This plate carries a 70 kg serving robot on its wheels; 3,000 are needed a year, for wet restaurant floors. From the robot's axis, y forward, it takes M4-fixed rear casters at (±88, −144) on a 36 mm square; pivot brackets above at (±124, 56) and below at (±93, 56), each with four M4 screws on 14 × 18 mm and two 4 mm pegs 24 mm apart along y; and M5 screws from below at (±146, 108), (±125, −130) and (±150, −100). Tyres 139 × 45 mm at x = ±175, swing arms at x = ±124, with axle nuts and motor leads inward to x = ±73.5, between y = −26 and 35, and 48 mm wide front casters at (±93, 140) move through its plane, the brackets bring up to 220 N upward per side, and M4 fixings for covers, wheel liners, buffers, battery and an earthing strap, a 40 mm speaker at (0, −168), a 12 mm hose at (−96, −108) and two cover screws with 13 mm heads, which pass up through it at (±35, −183), complete it.

One flat piece can hold all these positions, so I cut a 400 mm disc from 4 mm S235 by laser. One plate per robot doesn't justify a press die.

Open-sided bays let the tyres and front casters through; the tyre bays run on into openings for the swing arms. Between these openings and the caster bays a bridge 59 mm wide remains for the brackets. Taken as a cantilever with all 220 N at the outer bracket, it sees 220 × 51.5/157 = 72 MPa, well below yield. Corners have 5 mm radii.

The 4 mm thickness also gives an M4 thread nearly six turns, so the casters and brackets need no nuts. Holes of 4.2 mm locate the brackets' pegs. Seven small holes vent the speaker, and three 14 mm holes pass the hose and the two cover screws. The threads are cut in a jig after the laser, then the plate is powder-coated against wet floors, with silicone plugs in the threads and peg holes: a coat of 0.06 to 0.1 mm would jam an M4 thread and take up most or all of the pegs' 0.2 mm play.

The model, in CadQuery:

```python
"""Chassis plate."""

import math
import cadquery as cq

CHASSIS_T, CHASSIS_R = 4, 200
UPRIGHT_ANGLE = 130
UPRIGHT_R = 179
UPRIGHT_PORTS = 39
TYRE_D = 139
ARM_X = 124
PIVOT_Y = 56
BRACKET_W = 40
BRACKET_HOLES = (14, 18)
PEG_PITCH = 24
PEG_HOLE = 4.2
BUFFER_Y = -42
LINER_X = 68.5
LINER_Y = 7
MOTOR_BAY, CASTER_BAY_Y = (-26, 35), 94  # y of the openings in the chassis plate; the brackets stand on the bridge between them
FRONT_CASTER, REAR_CASTER = (93, 140), (88, -144)
CASTER_PLATE = 48
CASTER_HOLES = 36
BATTERY = (132, 250, 89)
GUARD_W = 80
SPEAKER_Y = -168
SPEAKER_HOLES = 36
STRAP_Y = -193
STEP_HEAD = (13, 1.6)
CLEAR = {3: 3.4, 3.5: 3.9, 4: 4.5, 5: 5.5}  # clearance holes; a hole of 3, 4, 5 or 6 is a thread


def polar(radius, degrees, aside=0):
    """A place in plan: the angle runs from the front toward the right, aside runs the same way."""
    s, c = math.sin(math.radians(degrees)), math.cos(math.radians(degrees))
    return radius * s + aside * c, radius * c - aside * s


def both(*places):
    """Places on the right, and their twins on the left."""
    return [(side * x, y) for side in (-1, 1) for x, y in places]


def corners(middle, size):
    return [(middle[0] + i * size[0] / 2, middle[1] + j * size[1] / 2) for i in (-1, 1) for j in (-1, 1)]


UPRIGHT_ENDS = both(*(polar(UPRIGHT_R, UPRIGHT_ANGLE, k * UPRIGHT_PORTS / 2) for k in (-1, 1)))
LOWER_POSTS = both((146, 108))
REAR_CASTER_SCREWS = [p for c in both(REAR_CASTER) for p in corners(c, (CASTER_HOLES, CASTER_HOLES))]
BRACKETS = both((ARM_X, PIVOT_Y), (FRONT_CASTER[0], PIVOT_Y))
BRACKET_SCREWS = [p for at in BRACKETS for p in corners(at, BRACKET_HOLES)]
BRACKET_PEGS = [(x, y + k * PEG_PITCH / 2) for x, y in BRACKETS for k in (-1, 1)]
BUFFERS = both((ARM_X, BUFFER_Y))
LINER_SCREW = (LINER_X + 8.5, 73)
LINER_SCREWS = both(*((LINER_SCREW[0], LINER_Y + k * LINER_SCREW[1]) for k in (-1, 1)))
GUARD_SCREWS, GUARD_STUDS = (both((GUARD_W / 2 - 12, way * (BATTERY[1] + 25) / 2)) for way in (1, -1))
SPEAKER_SCREWS = corners((0, SPEAKER_Y), (SPEAKER_HOLES, SPEAKER_HOLES))
SKIRT_FRONT, SKIRT_REAR = both((45, 185)), both((56, -183))
COVER_TAB = (169, 84)
COVER_SCREWS = corners((0, 0), (2 * COVER_TAB[0], 2 * COVER_TAB[1]))
BASE_TABS = both((35, -183))
REAR_PASS = (96, -108)
DRAIN = (-REAR_PASS[0], REAR_PASS[1])  # the hose goes straight down through the decks and the chassis


def make_chassis_plate():
    # for the tyres, the axle nuts and the arms' swing, and for the front casters
    tyre_bay = (
        cq.Workplane("XY")
        .box(80, TYRE_D + 13, CHASSIS_T, centered=(False, True, False))
        .translate((ARM_X + BRACKET_W / 2 + 1, 0, 0))
        .union(
            cq.Workplane("XY")
            .box(80, MOTOR_BAY[1] - MOTOR_BAY[0], CHASSIS_T, centered=False)
            .translate((LINER_X + 4, MOTOR_BAY[0], 0))
        )
        .edges("|Z")
        .fillet(5)
    )
    caster_bay = (
        cq.Workplane("XY")
        .box(CASTER_PLATE + 5, 120, CHASSIS_T, centered=(True, False, False))
        .translate((FRONT_CASTER[0], CASTER_BAY_Y, 0))
        .edges("|Z")
        .fillet(5)
    )
    plate = cq.Workplane("XY").circle(CHASSIS_R).extrude(CHASSIS_T)
    for bay in (tyre_bay, caster_bay):
        plate = plate.cut(bay).cut(bay.mirror("YZ"))

    vents = [(0, SPEAKER_Y)] + [(x, SPEAKER_Y + y) for x, y in (polar(10, a) for a in range(30, 360, 60))]
    tapped = REAR_CASTER_SCREWS + BRACKET_SCREWS + LINER_SCREWS + GUARD_SCREWS + GUARD_STUDS + SKIRT_FRONT + SKIRT_REAR + COVER_SCREWS + BUFFERS + [(0, STRAP_Y)]
    for places, d in [
        (tapped, 4),
        (SPEAKER_SCREWS, 3),
        (UPRIGHT_ENDS + LOWER_POSTS, CLEAR[5]),
        (BRACKET_PEGS, PEG_HOLE),
        ([*BASE_TABS, DRAIN], STEP_HEAD[0] + 1),
        (vents, 5.6),
    ]:
        plate = plate.cut(cq.Workplane("XY").pushPoints(places).circle(d / 2).extrude(CHASSIS_T))
    return plate


result = make_chassis_plate()
```
